- Carries one end of a cart wheel's axle and bolts into an L-shaped bracket.
- Datum: the axle's axis, and the wheel's middle along it.
- Bracket faces: one above and one beside the axis, each 102 mm away, with a 2 mm shim between bracket and box. M20 bolts at 80 and 125 mm along each face from the axis, 120 mm from the wheel's middle.
- Bearing: 80 × 140 × 33, starting 107 mm from the wheel's middle.
- Seal on the wheel side: 100 × 120 × 12. The wheel's hub ends at 60 mm.
- Far side, at 160 mm: a cover with four M10 bolts on a 168 mm circle and a 139.9 mm spigot.
- Nothing lower than 150 mm below the axis.
- Load: 35 kN upward. Dust; regreasing needed.
- 160 a year.

The load pushes up into the bracket's upper face, so I put solid metal there: 30 mm between the 140 mm bearing seat and the mounting face. The bolts then mainly hold the box in place.

Two square faces round a bore would waste much of a milled block. At 160 a year a sand-casting pattern pays, and cast steel takes the shocks of rail joints. The body is 75 mm wide with 1.5° draft and a round belly. Two ears, 45 mm thick, give the blind M20 holes their depth. The mounting faces carry 5 mm of stock, which also removes the draft.

The bore steps from the seal's 120 mm through a 112 mm throat to a shoulder for the bearing. An M6 nipple feeds grease through a drilled way to the bearing's middle.

CAD program (CadQuery, mm):

```python
"""Bearing box.

The axle's axis is z. z = 0 is the face towards the wheel, 85 from the wheel's middle, and z runs away from the wheel.
The mounting faces look along +x and +y; either of them can be the upper one.
"""

import math
import cadquery as cq

GIRDER_FOOT_W = 350
SEAT = 100
BRACKET_W = 110
BRACKET_Y = (GIRDER_FOOT_W - BRACKET_W) / 2
EAR = 150
EAR_T = 45
SEAT_BOLTS = (80, 125)
CLAMP_HOLE = 6.6
BOX_CLAMPS = ((-102.5, 78), (-115, 25))
COLLAR_D = 100
JOURNAL = 80
RING_PLAY = 0.04
AXLE_BEARING = (JOURNAL, 140, 33)  # 22216
AXLE_SEAL = (COLLAR_D, 120, 12)
BOX_AT, BOX_W, BOX_SHOULDER, BOX_THROAT, BOX_CORNER, BOX_DRAFT = 85, 75, 22, 112, 30, 1.5
BOX_BOLT_AT = BRACKET_Y - BOX_AT
NIPPLE_AT = BOX_SHOULDER + AXLE_BEARING[2] / 2
NIPPLE_R = SEAT - (NIPPLE_AT - 4) * math.tan(math.radians(BOX_DRAFT))
COVER_PCD = 168
COVER_RECESS = 124


def polar(r, angle):
    return r * math.cos(math.radians(angle)), r * math.sin(math.radians(angle))


def turned(profile):
    """A round piece about z. profile: its corners in turn, as (diameter, z)."""
    return cq.Workplane("XZ").polyline([(d / 2, z) for d, z in profile]).close().revolve(360, (0, 0, 0), (0, 1, 0))


PITCH = {3: 0.5, 5: 0.8, 6: 1, 8: 1.25, 10: 1.5, 12: 1.75, 16: 2, 20: 2.5}


def tapped(d, depth):
    """The room of a blind tapped hole, from z = 0 down: the thread, and three pitches of drilled hole."""
    core, floor = d - PITCH[d], -depth - 3 * PITCH[d]
    return turned([(0, 0), (d, 0), (d, -depth), (core, -depth), (core, floor), (0, floor - 0.3 * core)])


def bearing_box_body():
    """The angle box without its bores: two seats at right angles, and a round belly between their ears. The seats still carry their stock."""
    ear, seats = (-EAR, SEAT - EAR_T), SEAT + BOX_SEAT_STOCK
    reach = math.hypot(*ear)
    touch = polar(SEAT, math.degrees(math.atan2(ear[1], ear[0]) + math.acos(SEAT / reach)))
    return (
        cq.Workplane("XY")
        .moveTo(*touch[::-1])
        .lineTo(*ear[::-1])
        .lineTo(seats, -EAR)
        .lineTo(seats, 2 * SEAT - BOX_CORNER - seats)
        .lineTo(2 * SEAT - BOX_CORNER - seats, seats)
        .lineTo(-EAR, seats)
        .lineTo(*ear)
        .lineTo(*touch)
        .threePointArc(polar(SEAT, 225), touch[::-1])
        .close()
        .extrude(BOX_W, taper=BOX_DRAFT)
    )


BOX_SEAT = AXLE_BEARING[1] + RING_PLAY
BOX_BORE = [(0, 0), (AXLE_SEAL[1] + 2, 0), (AXLE_SEAL[1], 1), (AXLE_SEAL[1], AXLE_SEAL[2] + 1), (BOX_THROAT, AXLE_SEAL[2] + 1), (BOX_THROAT, BOX_SHOULDER - 3), (COVER_RECESS, BOX_SHOULDER - 3), (COVER_RECESS, BOX_SHOULDER),
            (BOX_SEAT, BOX_SHOULDER), (BOX_SEAT, BOX_W - 1), (BOX_SEAT + 2, BOX_W), (0, BOX_W)]
BOX_SEAT_STOCK, SEAT_THREAD, COVER_THREAD = 5, 26, 18

seat_hole = tapped(20, SEAT_THREAD)
cover_hole = tapped(10, COVER_THREAD)

box = bearing_box_body().intersect(
    cq.Workplane("XY", origin=(SEAT, SEAT, 0)).rect(-2 * EAR, -2 * EAR, centered=False).extrude(BOX_W)
)
box = box.cut(turned(BOX_BORE))

for at in SEAT_BOLTS:
    box = box.cut(seat_hole.rotate((0, 0, 0), (0, 1, 0), 90).translate((SEAT, -at, BOX_BOLT_AT)))
    box = box.cut(seat_hole.rotate((0, 0, 0), (1, 0, 0), -90).translate((-at, SEAT, BOX_BOLT_AT)))

for angle in (0, 90, 180, 270):
    box = box.cut(cover_hole.translate((*polar(COVER_PCD / 2, angle), BOX_W)))

box = box.cut(
    cq.Workplane("XY")
    .pushPoints([*BOX_CLAMPS, *[p[::-1] for p in BOX_CLAMPS]])
    .circle(CLAMP_HOLE / 2)
    .extrude(BOX_W)
)

NIPPLE_PLACE = cq.Plane(origin=(*polar(NIPPLE_R, 225), NIPPLE_AT), xDir=(0, 0, 1), normal=(*polar(1, 225), 0))
box = box.cut(cq.Workplane(NIPPLE_PLACE).circle(6 / 2).extrude(-10))
box = box.cut(cq.Workplane(NIPPLE_PLACE).circle(5 / 2).extrude(-(SEAT - JOURNAL / 2)))  # grease way to the bearing's middle

result = box
```
